Four 8 mm balls lock a tool to a robot; this part carries them and takes their load to the mounting screws. Heights are from the robot flange, toward the tool; mm and degrees.

- Balls: height 30, at 0, 90, 180, 270. Centres move from 5.9 to 8.5 off the axis; they mustn't fall out.
- Tool plate: lands at 25; bore 20, opened to 22 up to 26; room to 40. Six air holes on 37, 15 either side of 0, 90, 180, with 2.84x2.62 face seals.
- Piston: 9.95 rod with 10x1.5 seal; front face stops at 14.2 in a 20 cylinder.
- Body, 48 square: 44.5 recess, floor 17.5, top 19.4; air holes match.
- M5 heads seated at 19.5, on 31.5 at 45, 135, 225, 315; 5 dowel there at 270, to 24.
- Pins 3, on 50 at 129 and 305, to 23.5. M3 tips at 20.5, on 29.5 at 0 and 180.

Worst load: 1,550 N toward the tool on one ball, or 1,515 N sideways on each. We need 500 a year.

Nose and flange are one piece, so the pull reaches the screw heads without a joint. I turn it from 31CrMoV9, mill and drill it, then nitride it: that gives the ball bores a hard skin and hardly moves them. Nose, boss and rod guide are ground afterwards.

The nose is 20 mm outside and 11 inside, wide enough to load the balls from the front. Their bores are 8.1 mm and narrow to about 7.6 at the surface, which keeps the balls in. In front of each bore 2.45 mm of steel remains; as a built-in beam it sees roughly 370 MPa at 1,550 N.

The face is dished 0.3 mm inside a 45.5 circle, so the plate lands on the outer rim and tips least. The seal pockets are 8 mm, a light grip on rings 8.08 across, and leave them 0.3 proud. Behind the flange, a 16 mm boss stops the piston and leaves a ring of room for air.

The part in CadQuery (millimetres):

```python
"""Ball holder."""

from math import cos, radians, sin, tan
import cadquery as cq

FLATS, CORNER_D, FACE_Z, SEAM_Z = 48, 56, 25, 19.5
EDGE, CHAMFER = 0.2, 0.5
POINT_ANGLE = 140  # floors of drilled holes
BOLT_CIRCLE = 31.5
SCREW_BORE = 9
DOWEL_CLEAR = 5.2
SCREW_HOLE = 5.5
DISH_D, DISH_Z, DISH_ANGLE = 45.5, 24.7, 10
NOSE_D, NOSE_Z, NOSE_BORE, NOSE_ROUND = 20, 36.5, 11, 1
COLLAR_D, COLLAR_Z, ROOT_ROUND = 22, 26, 0.5
SEAL_CIRCLE, SEAL_ANGLE, SEAL_POCKET, SEAL_PROUD = 37, 15, 8, 0.3  # the pockets grip and back the rings, 2 deep
SEAL_CORD = 2.62
SEAL_Z = FACE_Z + SEAL_PROUD - SEAL_CORD
PIN_D, PIN_CIRCLE, PIN_ANGLES = 3, 50, (129, 305)  # the first is 4 degrees off opposite, to clear a thread in the body
TIE_CIRCLE = 29.5
TIE_D = 3
TIE_CORE, TIE_THREAD, TIE_DEPTH = 2.5, 4.5, 5.3  # the tap goes three pitches past the screw's tip
AIR_FLATS, LOCK_FLAT = (0, 90, 180), 270
DUCT_D = 2.5
SEAT_Z = 17.5
BOSS_D = 44.45
BOSS_EDGE = 0.3
FLOOR_Z = 3
STROKE = 7
GROOVE_W = 2
GUIDE_D, GUIDE_Z, ROD_GROOVE_D, ROD_GROOVE_Z = 10, 25.5, 12.6, 16  # the rod seal is squeezed only 12%, so that the rod slides easily
PISTON_L = 3.8
STOP_D, PAD_L = 16, 0.4  # end stops that leave a ring of room for the air
PAD_Z = FLOOR_Z + STROKE
PISTON_Z = PAD_Z + PAD_L
STOP_Z = PISTON_Z + PISTON_L
BALL_D = 8
BALL_Z = 30
BALL_BORE, BALL_PLAY, MOUTH_ANGLE = 8.1, 0.2, 14
LAND_D = 7.7
TAPER_Z = 32.6
TAPER_ANGLE = 12
BALL_OUT = LAND_D / 2 + (TAPER_Z - BALL_Z) * tan(radians(TAPER_ANGLE)) + BALL_D / 2 / cos(radians(TAPER_ANGLE))
MOUTH_APEX = BALL_OUT + BALL_PLAY + BALL_D / 2 / sin(radians(MOUTH_ANGLE))  # the cone that keeps a ball in
MOUTH_START = MOUTH_APEX - BALL_BORE / 2 / tan(radians(MOUTH_ANGLE))


def polar(diameter, angle):
    return diameter / 2 * cos(radians(angle)), diameter / 2 * sin(radians(angle))


SCREWS = [polar(BOLT_CIRCLE, 45 + 90 * i) for i in range(4)]
DOWEL = polar(BOLT_CIRCLE, LOCK_FLAT)
PINS = [polar(PIN_CIRCLE, a) for a in PIN_ANGLES]
TIES = [polar(TIE_CIRCLE, a) for a in (0, 180)]
DUCTS = [polar(SEAL_CIRCLE, a + side * SEAL_ANGLE) for a in AIR_FLATS for side in (-1, 1)]
BALL_ANGLES = (*AIR_FLATS, LOCK_FLAT)
DISH_FLOOR_D = DISH_D - 2 * (FACE_Z - DISH_Z) / tan(radians(DISH_ANGLE))


def point_length(d):
    return d / 2 / tan(radians(POINT_ANGLE / 2))


def drill(d, depth):
    """A blind hole with the drill's point, upward from the origin."""
    return (
        cq.Workplane("XZ")
        .polyline([(0, 0), (d / 2, 0), (d / 2, depth), (0, depth + point_length(d))])
        .close()
        .revolve(360, (0, 0, 0), (0, 1, 0))
    )


def round_tool(d, z0, z1, at=((0, 0),)):
    """Bores, grooves and pockets parallel to the axis."""
    return cq.Workplane("XY", origin=(0, 0, z0)).pushPoints(at).circle(d / 2).extrude(z1 - z0)


def rims(part, d, *heights):
    """The circular edges of one diameter at these heights."""
    return part.edges("%CIRCLE").filter(
        lambda e: abs(2 * e.radius() - d) < 0.001 and any(abs(e.Center().z - z) < 0.001 for z in heights)
    )


holder = (
    cq.Workplane("XZ")
    .polyline([
        (GUIDE_D / 2, STOP_Z), (STOP_D / 2, STOP_Z), (STOP_D / 2, SEAT_Z), (BOSS_D / 2, SEAT_Z),
        (BOSS_D / 2, SEAM_Z), (CORNER_D / 2, SEAM_Z), (CORNER_D / 2, FACE_Z), (DISH_D / 2, FACE_Z),
        (DISH_FLOOR_D / 2, DISH_Z), (COLLAR_D / 2, DISH_Z), (COLLAR_D / 2, COLLAR_Z), (NOSE_D / 2, COLLAR_Z),
        (NOSE_D / 2, NOSE_Z), (NOSE_BORE / 2, NOSE_Z), (NOSE_BORE / 2, GUIDE_Z),
        (GUIDE_D / 2, GUIDE_Z - CHAMFER),
    ])
    .close()
    .revolve(360, (0, 0, 0), (0, 1, 0))
)
holder = rims(holder, NOSE_D, NOSE_Z).fillet(NOSE_ROUND)
holder = rims(holder, COLLAR_D, DISH_Z).fillet(ROOT_ROUND)
holder = rims(holder, BOSS_D, SEAT_Z).chamfer(BOSS_EDGE)
holder = rims(holder, COLLAR_D, COLLAR_Z).chamfer(CHAMFER)
holder = rims(holder, GUIDE_D, STOP_Z).chamfer(CHAMFER)
holder = rims(holder, CORNER_D, SEAM_Z, FACE_Z).chamfer(EDGE)
holder = rims(holder, STOP_D, STOP_Z).chamfer(EDGE)
holder = rims(holder, NOSE_BORE, NOSE_Z).chamfer(EDGE)

holder = (
    holder
    .intersect(cq.Workplane("XY").box(FLATS, FLATS, NOSE_Z, centered=(True, True, False)))
    .cut(round_tool(ROD_GROOVE_D, ROD_GROOVE_Z, ROD_GROOVE_Z + GROOVE_W))
    .cut(round_tool(SCREW_HOLE, SEAT_Z, SEAM_Z, SCREWS))
    .cut(round_tool(SCREW_BORE, SEAM_Z, FACE_Z, SCREWS))
    .cut(round_tool(DOWEL_CLEAR, SEAT_Z, FACE_Z, [DOWEL]))
    .cut(round_tool(TIE_D, SEAT_Z, SEAT_Z + TIE_THREAD, TIES))
)
for x, y in TIES:
    holder = holder.cut(drill(TIE_CORE, TIE_DEPTH).translate((x, y, SEAT_Z)))
holder = (
    holder
    .cut(round_tool(PIN_D, SEAM_Z, FACE_Z, PINS))
    .cut(round_tool(DUCT_D, SEAT_Z, SEAL_Z, DUCTS))
    .cut(round_tool(SEAL_POCKET, SEAL_Z, FACE_Z, DUCTS))
)

ball_bore = (
    cq.Workplane("XZ", origin=(0, 0, BALL_Z))
    .polyline([(0, 0), (MOUTH_APEX, 0), (MOUTH_START, BALL_BORE / 2), (0, BALL_BORE / 2)])
    .close()
    .revolve(360, (0, 0, 0), (1, 0, 0))
)
for angle in BALL_ANGLES:
    holder = holder.cut(ball_bore.rotate((0, 0, 0), (0, 0, 1), angle))

result = holder
```
